A small electric motor drives a bait boat's propeller from inside a sealed plastic pod. This part holds the motor and must keep it cool.

- Datum: the motor's front face, on its axis; y up. The motor is 27.7 mm across, with a boss 10 mm across and 2 mm high, and M2.5 threads, 3 mm deep, at x ±8.
- It is clamped between the pod and its cap, both ABS with 41 mm round flanges. A 34 x 1.5 mm O-ring presses on each face.
- The cap has two dowels, 2.5 mm across and 1.8 mm long, at y ±13.8.
- Screws pass from cap to pod: 2.9 mm at x ±26, and 2.2 mm at radius 23.2, at 60, 120 and 270 degrees.
- Heat: about 4 W at full speed. Torque: 16 N mm at most.
- Lake water surrounds the flanges.
- 40,000 a year.

With ABS on both sides, the only good way out for 4 W is through this plate into the lake. So it runs out past both O-rings, and its rim follows the flanges' outline with ears and lugs, where water reaches it.

Aluminium 5052 carries heat well and stands fresh water. From the motor's edge to the rim, 2 mm of it costs ln(20.5/14)/(2 pi x 138 x 0.002) = 0.22 K/W, about 1 K at 4 W. Stainless of the same thickness would cost about 8 K.

The 2 mm also matches the motor's boss, which sits in a 10.1 mm hole and centres the motor. Two 2.6 mm holes take the motor's screws, and two more the cap's dowels, so motor and shaft line up through the plate. It is flat with round holes only, so a progressive die cuts its whole shape at this volume.

CAD program (CadQuery, mm):

```python
"""Motor plate. It lies between pod and cap, with its rim in the water: the motor is bedded on it in heat paste and cooled through it."""

import math
import cadquery as cq

CLEAR_22 = 2.5
CLEAR_29 = 3.3
POD_EAR_Y, POD_EAR_D = 26, 7.4
LUG_R = 23.2
LUG_D = 5.8
LUG_ANGLES = (60, 120, 270)
PLATE_T, DOWEL_Y, DOWEL_D = 2, 13.8, 2.5
CAP_D = 41
MOTOR_BOSS = 10
MOTOR_HOLES = (-8, 8)


def sin(degrees):
    return math.sin(math.radians(degrees))


def cos(degrees):
    return math.cos(math.radians(degrees))


def pod_ears():
    return [(x, 0) for x in (-POD_EAR_Y, POD_EAR_Y)]


def pod_lugs():
    return [(LUG_R * cos(a), LUG_R * sin(a)) for a in LUG_ANGLES]


def pod_flange(thickness):
    """The outline of motor plate and cap: ears for the 2.9 mm screws and lugs for the 2.2 mm ones."""
    flange = cq.Workplane("XY").circle(CAP_D / 2).extrude(thickness)
    flange = flange.union(cq.Workplane("XY").slot2D(2 * POD_EAR_Y + POD_EAR_D, POD_EAR_D).extrude(thickness))
    for a in LUG_ANGLES:
        lug = (
            cq.Workplane("XY")
            .pushPoints([(LUG_R / 2 * cos(a), LUG_R / 2 * sin(a))])
            .slot2D(LUG_R + LUG_D, LUG_D, a)
            .extrude(thickness)
        )
        flange = flange.union(lug)
    return (
        flange.edges("|Z")
        .filter(lambda e: abs(math.hypot(e.Center().x, e.Center().y) - CAP_D / 2) < 0.01)
        .fillet(1.2)
        .faces(">Z").workplane(origin=(0, 0, 0))
        .pushPoints(pod_ears()).hole(CLEAR_29)
        .pushPoints(pod_lugs()).hole(CLEAR_22)
    )


plate = (
    pod_flange(PLATE_T)
    .faces(">Z").workplane(origin=(0, 0, 0))
    .pushPoints([(0, 0)]).hole(MOTOR_BOSS + 0.1)
    .pushPoints([(x, 0) for x in MOTOR_HOLES]).hole(2.6)
    .pushPoints([(0, -DOWEL_Y), (0, DOWEL_Y)]).hole(DOWEL_D + 0.1)
)

result = plate
```
